We need a trim cover for the front of a toy robot's waist, in a colour that sets it off from the torso. It carries no load but must stay on when dropped. 200,000 a year.

Datum: centre plane (x), floor (h), torso seam (depth, forward).

- The torso's skin is a squarish barrel (superellipse, exponent 3.4): half width 27.4 and depth 28 at h 183, growing to 28.4 and 29 at h 221. Its wall is 1.6, with two 3.1 holes at x ±13.5, h 195, running fore and aft.
- Above: the chest's edge at h 213.5, rising outward of x ±28 toward (±37.5, 220.5). A window seat dips below it from (±17.6, 213.5) through (±15.5, 208.5) and (±7, 205).
- At the sides: raised plates from x 18.8 outward, with tops through (18.8, 198.8), (20, 200.4) and (34, 204.5).
- Below: the belt's edge from (±9, 186) to (±22, 189.5), and a button ring of 17.9 diameter centred at h 178.8.

The cover only has to look right and stay put, so it is a thin black ABS moulding with its colour moulded in, and needs no paint.

Its inner face follows the torso's barrel with 0.1 mm left for glue, which thins to about 0.04 mm round the barrel's corners. The outer face lies 1.4 mm off the torso at the front and sides, which makes the wall 1.3 mm there; at the corners it grows to about 1.55 mm. Two 3 mm pegs enter the 3.1 mm holes and place it while the glue sets; they reach past the torso's 1.6 mm wall.

The outline stays 0.4 mm or more inside the chest, window seat, side plates and belt, so that moulding tolerances don't make it ride up on them. An 18.3 mm arc clears the button's ring. Above the side plates, two wings run round to the torso's seam, and hold the cover sideways too.

Slanted ribs and three short bands stand 0.8 mm proud, with a small crest and two columns of rivets. Everything faces forward, so the mould opens along the depth without slides.

The model, in build123d:

```python
"""Waist. Ribbed cover, glued over the torso front.

x runs across, y is the height h above the floor, and z the depth, forward from the torso's seam.
"""

import cmath
import math
from build123d import *

DRAFT = 1.0
PIN_DRAFT = 0.6
GLUE_PEG = 3.0


def sym(half):
    """A whole outline from its +x half."""
    return [*half, *((-p[0], *p[1:]) for p in reversed(half) if p[0])]


def flip(points):
    return [(-p[0], *p[1:]) for p in points]


def pair(*outlines):
    """Each outline and its mirror image."""
    return [o for points in outlines for o in (points, flip(points))]


def rect(x0, x1, y0, y1):
    return [(x0, y0), (x1, y0), (x1, y1), (x0, y1)]


WAIST = [(183, 27.4, 28), (221, 28.4, 29)]
WAIST_FULL = 3.4
WAIST_COVER = sym([(7.3, 204.6), (15.9, 208.1), (18.2, 213.1), (28.2, 213.1), (33, 216.5), (33, 204.7), (19.8, 200.8), (18.4, 199), (18.4, 188.9),
                   (9, 186.4)])
WAIST_RIBS = [[(9.5, y), (17.8, y + 2.4), (17.8, y + 4), (9.5, y + 1.6)]
              for y in (188.2, 191.2, 194.2)] + [[(10, 199.5), (18, 201.6), (27, 205), (27, 206.8), (18, 203.4), (10, 201.3)]]
WAIST_BANDS = [rect(-6.6, 6.6, y, y + 2.2) for y in (195.6, 198.6, 201.6)]
WAIST_CREST = sym([(1.3, 194.8), (3, 192.7), (6, 192.4), (8, 190), (8, 187)])
WAIST_RIVETS, WAIST_PEGS = [(s * 8.3, y) for s in (-1, 1) for y in (194, 196.6, 199.2, 201.8)], [(-13.5, 195), (13.5, 195)]
BUTTON_Y = 178.8
BUTTON_RING = 17.9


def outline(points, z=0.0, inset=0.0, r=0.0, least=0.3):
    """A closed wire at height z, moved in by inset, with its corners rounded."""
    if sum(a[0] * b[1] - a[1] * b[0] for a, b in zip(points, [*points[1:], points[0]])) < 0:
        points = points[::-1]
    at, n = [complex(*p[:2]) for p in points], len(points)
    way = [(b - a) / abs(b - a) for a, b in zip(at, [*at[1:], at[0]])]
    turn = [cmath.phase(way[k] / way[k - 1]) for k in range(n)]
    at = [at[k] + 1j * way[k - 1] * cmath.rect(inset / math.cos(turn[k] / 2), turn[k] / 2) for k in range(n)]
    radii = [p[2] if len(p) > 2 else r for p in points]
    reach = [q and max(q - inset * math.copysign(1, t), least) * math.tan(abs(t) / 2) for q, t in zip(radii, turn)]
    fit = [min(1, 0.9 * abs(at[(k + 1) % n] - at[k]) / (reach[k] + reach[(k + 1) % n] or 1e-9)) for k in range(n)]
    reach = [reach[k] * min(fit[k - 1], fit[k]) for k in range(n)]
    edges, space = [], lambda p: (p.real, p.imag, z)
    for k in range(n):
        enter, leave, onward = at[k] - way[k - 1] * reach[k], at[k] + way[k] * reach[k], (k + 1) % n
        if reach[k]:
            edges.append(Edge.make_tangent_arc(space(enter), (way[k - 1].real, way[k - 1].imag, 0), space(leave)))
        edges.append(Edge.make_line(space(leave), space(at[onward] - way[k] * reach[onward])))
    return Wire(edges)


def taper(height, draft=DRAFT):
    return abs(height) * math.tan(math.radians(draft))


def eased(solid, z, edge):
    """Rounds the edges that lie at height z."""
    return solid.fillet(edge, [e for e in solid.edges() if abs(e.position_at(0).Z - z) + abs(e.position_at(0.5).Z - z) < 1e-4]) if edge else solid


def pad(points, z0, z1, r=0.0, edge=0.0, draft=DRAFT, inset=0.0):
    """A drafted block that narrows from z0 to z1, where its edge is rounded."""
    if not draft:
        return eased(Solid.extrude(Face(outline(points, z0, inset, r, edge + 0.2)), (0, 0, z1 - z0)), z1, edge)
    return eased(Solid.make_loft([outline(points, z0, inset, r), outline(points, z1, inset + taper(z1 - z0, draft), r, edge + 0.2)], ruled=True), z1,
                 edge)


def pads(outlines, z0, z1, r=0.0, edge=0.0, draft=0.0):
    return [pad(points, z0, z1, r, edge, draft=draft) for points in outlines]


def barrel(rows, n=2.4, wall=0.0, grow=0.0):
    """Half a barrel along y through rows (y, half width, height); with wall, the room inside it."""
    wires = []
    for y, half, high in rows:
        half, high, low = half - wall + grow, high - wall + grow, -wall / 2
        spots = []
        for angle in (math.pi * k / 12 for k in range(13)):
            spoke = (abs(math.cos(angle)) ** n + abs(math.sin(angle)) ** n) ** (-1 / n)
            rise = spoke * math.sin(angle)
            spots.append(Vector((half - taper(high * rise, 1.5)) * spoke * math.cos(angle), y, low + (high - low) * rise))
        crown = Edge.make_spline(spots, [Vector(-taper(1, 2), 0, way) for way in (1, -1)])
        wires.append(Wire([crown, Edge.make_line(spots[-1], spots[0])]))
    return Solid.make_loft(wires)


def peg(x, y, d, z0, z1, edge=0.0, draft=PIN_DRAFT):
    """A round pin or hole, d across at z0, that narrows toward z1."""
    seat = Plane((x, y, z0), x_dir=(1, 0, 0), z_dir=(0, 0, z1 - z0))
    if not draft:
        return eased(Solid.make_cylinder(d / 2, abs(z1 - z0), seat), z1, edge)
    return eased(Solid.make_cone(d / 2, d / 2 - taper(z1 - z0, draft), abs(z1 - z0), seat), z1, edge)


def pin(x, y, d, z0, z1, edge=0.0):
    return peg(x, y, d, z0, z1, edge, draft=0)


def lifted(shape, z):
    return shape.moved(Pos(0, 0, z))


def common(shape, *tools):
    """What shape shares with any of the tools."""
    return [s for tool in tools for s in Compound(shape.intersect(tool) or []).solids()]


def raised(skin, height, *prisms):
    """Reliefs that follow a curved skin."""
    return common(lifted(skin, height), *prisms)


skin, ribs = barrel(WAIST, WAIST_FULL, grow=1.4), barrel(WAIST, WAIST_FULL, grow=2.2)
with BuildPart() as part:
    add(common(skin, pad(WAIST_COVER, -1, 40, draft=PIN_DRAFT)))
    add(common(ribs, *pads([*pair(*WAIST_RIBS), *WAIST_BANDS], 5, 40)))
    add([*raised(skin, 1.6, pad(WAIST_CREST, 20, 40, 0.8, draft=0)), *raised(skin, 1.1, *(pin(x, y, 2, 20, 40) for x, y in WAIST_RIVETS))])
    add([barrel(WAIST, WAIST_FULL, 1, grow=1.1), pin(0, BUTTON_Y, BUTTON_RING + 0.4, 10, 45)], mode=Mode.SUBTRACT)
    add([pin(x, y, GLUE_PEG, 28.5, 23.8, 0.4) for x, y in WAIST_PEGS])

result = part.part
```
